- Keeps the inner rings of two ball bearings apart on a lathe spindle, and so sets their preload.
- The outer rings sit against the two ends of a housing shoulder, nominally 40 mm apart. The inner rings are 35 mm in bore and 43.6 mm across.
- A nut squeezes ring, sleeve and ring together with about 7 kN. The balls should carry only about 300 N of it.
- Bearings and housings vary by more than the preload allows, so each sleeve is matched to its own set.
- The shaft is 35 mm at both ends of the sleeve. The housing bore around it is 54.5 mm.
- It turns with the shaft at up to 2,500 rpm. 1,000 a year.

Length is the only critical size. The sleeve is nominally 40 mm long, and both ends are ground parallel until the matched pair of bearings shows its 300 N. A plain tube makes that quick: it has no shoulders or chamfers to work round.

It is turned from C45. The 42 mm outside stays within the 43.6 mm inner rings, so it cannot rub on seals or outer rings. The 35.05 mm bore slides over the shaft and still keeps the sleeve central for balance.

The wall of about 3.5 mm has 420 mm² of section, so 7 kN gives 17 MPa. The sleeve shortens by 7,000 × 40 / (210,000 × 420) = 0.003 mm, which is allowed for when it is ground.

CAD program (FreeCAD, mm):

```python
"""Sleeve."""

import FreeCAD as App
import Part
from FreeCAD import Vector

BEARING_BORE = 35
BEARING_W = 14
BEARING_X = 34  # outer faces
SHOULDER_X = BEARING_X - BEARING_W
SLEEVE_D, SLEEVE_L = 42, 2 * SHOULDER_X  # between the inner rings; its length is ground to suit, for 300 N of preload
SPACER_BORE = BEARING_BORE + 0.05
bore = SPACER_BORE
d = SLEEVE_D
length = SLEEVE_L

ring = Part.makeCylinder(d / 2, length)
ring = ring.cut(Part.makeCylinder(bore / 2, length + 2, Vector(0, 0, -1)))

result = ring
Part.show(result)
```
